This part is the foot of a laboratory stand. It carries one upright rod and keeps it square.

Datum: the centre of the foot, at bench level.
- The rod's axis is on the long centre line, 62 mm toward one short side.
- The rod is 11.1 mm in diameter. Its shoulder rests on the foot, and below it an M8 stud, with a flat 3 mm from its axis, reaches 12.5 mm down.
- A washer (24 x 2 mm) and an M8 nut (6.8 mm high) go underneath, tightened to 5 N m. The foot must stop the rod from turning.
- Bending moment from the rod: 5.2 N m toward the far short side.
- Footprint at most 240 x 150 mm; mass at most 0.75 kg.
- It stands on benches that are not quite flat, and is splashed and wiped with detergent and ethanol.
- 30,000 a year, at a low price.

The mass limit rules out a thick plate or an iron casting, and the nut needs room below. A shallow pan drawn from 2.66 mm DC01 sheet answers both, and the volume pays for its tools. At 211 x 135 mm it weighs about 0.61 kg.

The pan is 13 mm high, which leaves 10.3 mm inside for 8.8 mm of washer and nut and keeps the stud 0.5 mm off the bench. The skirt slopes 31 degrees from upright, with 5.5 mm outer radii at the top edge and corners, so that the sheet draws without tearing and leaves the punch.

Between the corners the rim is cut back 3.5 mm. That leaves four feet, each running 25 mm along both sides, so a low hump under the rim does not rock it. Under the rod a hump may rise only 0.5 mm before it meets the stud.

The rod's hole is a D with 0.1 mm of play round the stud, which holds the rod while the nut is tightened. The base is powder coated, but the rod's seat is masked, as paint there would creep and let the rod lean.

The part in CadQuery (millimetres):

```python
"""Base."""

from math import cos, radians, sqrt
import cadquery as cq

BASE_L, BASE_W, BASE_H, BASE_T, BASE_R, SKIRT = 211, 135, 13, 2.66, 5.5, 31
FOOT, RELIEF, RAMP = 25, 3.5, 5
ROD_X = -62
STUD_D = 8
STUD_FLAT, STUD_PLAY = 3, 0.1  # a flat keys the rod in the base's D hole


def pan(inset):
    """All that lies under the base's outer face (inset 0) or inner face."""
    return (
        cq.Workplane("XY")
        .rect(BASE_L - 2 * inset / cos(radians(SKIRT)), BASE_W - 2 * inset / cos(radians(SKIRT)))
        .extrude(BASE_H - inset, taper=SKIRT)
        .edges("not <Z")
        .fillet(BASE_R - inset)
    )


def stud_section(play):
    radius, flat = STUD_D / 2 + play, STUD_FLAT + play
    half = sqrt(radius**2 - flat**2)
    return (
        cq.Workplane("XY", origin=(ROD_X, 0, 0))
        .moveTo(flat, -half)
        .lineTo(flat, half)
        .threePointArc((-radius, 0), (flat, -half))
        .close()
    )


base = pan(0).cut(pan(BASE_T))
for plane, side in (("XZ", BASE_L), ("YZ", BASE_W)):  # reliefs between the feet
    end = side / 2 - FOOT
    relief = (
        cq.Workplane(plane)
        .polyline([(-end, 0), (end, 0), (end - RAMP, RELIEF), (RAMP - end, RELIEF)])
        .close()
        .extrude(BASE_L, both=True)
    )
    base = base.cut(relief)
base = base.cut(stud_section(STUD_PLAY).extrude(BASE_H))

result = base
```
